On a drone that carries two canisters, each canister, 240 mm across, stands in a round well through the frame, and this part is the upright shell between the floor it stands on and the ring the well hangs from. Heights run from midway between the frame's two plates: their 263.5 mm holes lie between −35 and +36 mm, the ring (opening 262.2 mm) from +36 to +38, a foam seal sits on the shell's rim at +78, and the floor disc of 259.6 mm has its underside at −250, with two ribs 55 mm high that join the shell at their ends. A full canister of 25 kg at 2.6 g pulls down with about 640 N, amid rain and spray residue, and 400 shells are needed a year.

The shell has to join a floor to a ring 286 mm above it and reach on up to the seal, so it is 328 mm long. I cut it flat from 0.91 mm 5052 sheet by laser, roll it and weld one seam; 5052 rolls and welds well and stands wet work under powder coat. With a bore of 260 mm, the floor disc drops in with 0.2 mm all round and the ring slips over with the same, which suits welding. In the frame's holes 0.8 mm stays free on each side.

A ring of 24 upright slots, 14 × 64 mm, lies between −46 and +18 mm and takes out about 50 g. The strips between them are 20 mm wide, so 24 × 20 × 0.91 = 437 mm² still carry the canister: 640 N makes 1.5 MPa. The sheet is therefore set by handling and welding, not by the load.

CAD program (build123d, mm):

```python
"""Well wall."""

from build123d import *

WELL_BORE = 260
WELL_SHEET = 0.91
WELL_TOP = 78
WELL_BOTTOM = -250
WELL_D = WELL_BORE + 2 * WELL_SHEET
WELL_SLOTS, WELL_SLOT, WELL_SLOT_H = 24, (14, 64), -14

with BuildPart() as wall:
    with BuildSketch(Plane.XY.offset(WELL_BOTTOM)):
        Circle(WELL_D / 2)
        Circle(WELL_BORE / 2, mode=Mode.SUBTRACT)
    extrude(amount=WELL_TOP - WELL_BOTTOM)
    with BuildPart(mode=Mode.PRIVATE) as slot:
        with BuildSketch(Plane.YZ.offset(WELL_BORE / 2 - 2)):
            with Locations((0, WELL_SLOT_H)):
                SlotOverall(WELL_SLOT[1], WELL_SLOT[0], rotation=90)
        extrude(amount=5)
    with PolarLocations(0, WELL_SLOTS, 180 / WELL_SLOTS):
        add(slot.part, mode=Mode.SUBTRACT)

result = wall.part
```
